A robot track's bed has an open bay that needs a floor for fitters' boots and for the equipment screwed down in it. Measured from the bed's middle, the bay runs from a beam's flat face at x = -225 mm to a welded tube at x = 55, whose lower corner has an 8 mm radius and starts level with the floor's underside. End plates stand 1,760 mm apart. Three cross members 100 mm wide, at y = -690, 0 and 690, carry the floor. M5 screws hold equipment at (-16, -322), (32, -322), (-12, -78), (-12, -58), (-110, -78), (-195, 752), (35, 752), (-40, -190) and (-50, -325). Flat ground is needed at x -210 to 50, y -90 to 765, and at x -50 to 50, y -334 to -90. It must bear a 100 kg person in a dusty hall. The yearly need is 100.

Welded along its edges, a 3 mm sheet is enough: 981 N in the middle of a 281 mm span, on a strip as wide, makes about 82 MPa. Soft DC01 suits the forming, because everything else here is pressed into the sheet.

Three millimetres hold too little M5 thread. The turret press therefore draws a collar 2 mm down at each screw, which makes the thread 5 mm long, one diameter, with no nuts to weld on. All nine collars clear the cross members; the nearest by 5 mm. They are 6 mm across, because their metal comes out of the hole, and a 4.2 mm tapping hole in this sheet gives up only 42 mm³. At 8 mm across, each would take about 72 mm³; at 6 mm it takes 29 mm³, which leaves enough for a 2 mm pilot hole. That is narrower than the sheet is thick, so it needs a guided punch.

The same press embosses treads 1.2 mm high for grip, alternately at 45° each way. They stop short of the two areas that must stay flat.

One long edge lies against the beam. The other reaches 0.7 mm under the tube's round corner, which leaves a root gap of about 1 mm for the weld. At each end there is 1 mm to the end plate. The edges are broken by 0.5 mm for hands, cables and paint.

The model, in CadQuery:

```python
"""Wide floor sheet."""

import cadquery as cq

EDGE_BREAK = 0.5  # on the cut edges of plates and sheets, for hands, cables and paint
BED_L, END_T = 1800, 20
TUBE_L = BED_L - 2 * END_T
BEAM_X = 275
BEAM_W = 100
BAY = BEAM_X - BEAM_W / 2  # from the middle to a beam's inner face
RIB_X = 80
RIB_W = 50
FLOOR_T, FLOOR_GAP = 3, 1
RIB_LAP = 0.7  # the sheet lies against the beam and reaches under the welded tube's round corner, which leaves a root gap of 1
FLOOR_L = TUBE_L - 2 * FLOOR_GAP
WIDE_X = (-BAY, RIB_X - RIB_W / 2 + RIB_LAP)
TREAD_PITCH, TREAD_L, TREAD_W, TREAD_H = 44, 24, 4, 1.2
TREAD_MARGIN = 18
COLLAR_D, COLLAR_H = 6, 2  # drawn down under each M5 hole, for a thread of one diameter; the metal from the hole is too little for 8 across
CHAIN_PITCH = 56
CHAIN_X = 25
CHAIN_Y = -25
CHAIN_EAR = 37
FIXED_HOLES = (3, 23)
GLIDE_X = (-210, 50)
GLIDE_Y = (-90, 765)
GLIDE_TAPS = [(-110, -78), (-195, 752), (35, 752)]
BED_EARTH_AT = (-40, -190)
SUPPLY_EARTH_AT = (-50, -325)
PANEL_FOOT = 34
PANEL_SCREWS = [(s * 24, -22) for s in (-1, 1)]
PANEL_AT = (8, -300)
PANEL_TAPS = [(PANEL_AT[0] + x, PANEL_AT[1] + y) for x, y in PANEL_SCREWS]
CHAIN_TAPS = [(CHAIN_X - CHAIN_EAR, CHAIN_Y - CHAIN_PITCH + y) for y in FIXED_HOLES]
WIDE_TAPS = [*PANEL_TAPS, *CHAIN_TAPS, *GLIDE_TAPS, BED_EARTH_AT, SUPPLY_EARTH_AT]
WIDE_SMOOTH = [(*GLIDE_X, *GLIDE_Y), (SUPPLY_EARTH_AT[0], GLIDE_X[1], PANEL_AT[1] - PANEL_FOOT, GLIDE_Y[0])]  # the floor has no treads under what is screwed to it


def treads(span, bare):
    """(x, y, angle) of each tread on a floor sheet, but for the bare patches (x0, x1, y0, y1)."""
    middle, step = sum(span) / 2, TREAD_PITCH / 2
    across, along = (int((size / 2 - TREAD_MARGIN) // step) for size in (span[1] - span[0], FLOOR_L))
    spots = [(middle + i * step, j * step, 45 if i % 2 else -45) for i in range(-across, across + 1) for j in range(-along, along + 1) if (i + j) % 2 == 0]
    return [(x, y, a) for x, y, a in spots if not any(x0 - TREAD_MARGIN < x < x1 + TREAD_MARGIN and y0 - TREAD_MARGIN < y < y1 + TREAD_MARGIN for x0, x1, y0, y1 in bare)]


span = WIDE_X
bare = WIDE_SMOOTH
taps = WIDE_TAPS

tread = cq.Workplane("XY").rect(TREAD_L + 2 * TREAD_H, TREAD_W + 2 * TREAD_H).extrude(TREAD_H, taper=45)
pattern = cq.Compound.makeCompound(
    [tread.val().moved(cq.Location((x, y, 0), (0, 0, 1), angle)) for x, y, angle in treads(span, bare)]
)
pits = cq.Workplane(obj=pattern)

sheet = (
    cq.Workplane("XY", origin=(sum(span) / 2, 0, 0))
    .box(span[1] - span[0], FLOOR_L, FLOOR_T, centered=(True, True, False))
    .edges("#Z")
    .chamfer(EDGE_BREAK)
    .union(cq.Workplane("XY").pushPoints(taps).circle(COLLAR_D / 2).extrude(-COLLAR_H))
    .faces("<Z")
    .edges()
    .fillet(EDGE_BREAK / 2)  # the collars' rims draw in as they are formed
    .cut(cq.Workplane("XY").pushPoints(taps).circle(5 / 2).extrude(2 * FLOOR_T, both=True))
)

# each tread stands on a pit of its own shape
result = sheet.union(pits.translate((0, 0, FLOOR_T)), clean=False).cut(pits, clean=False)
```
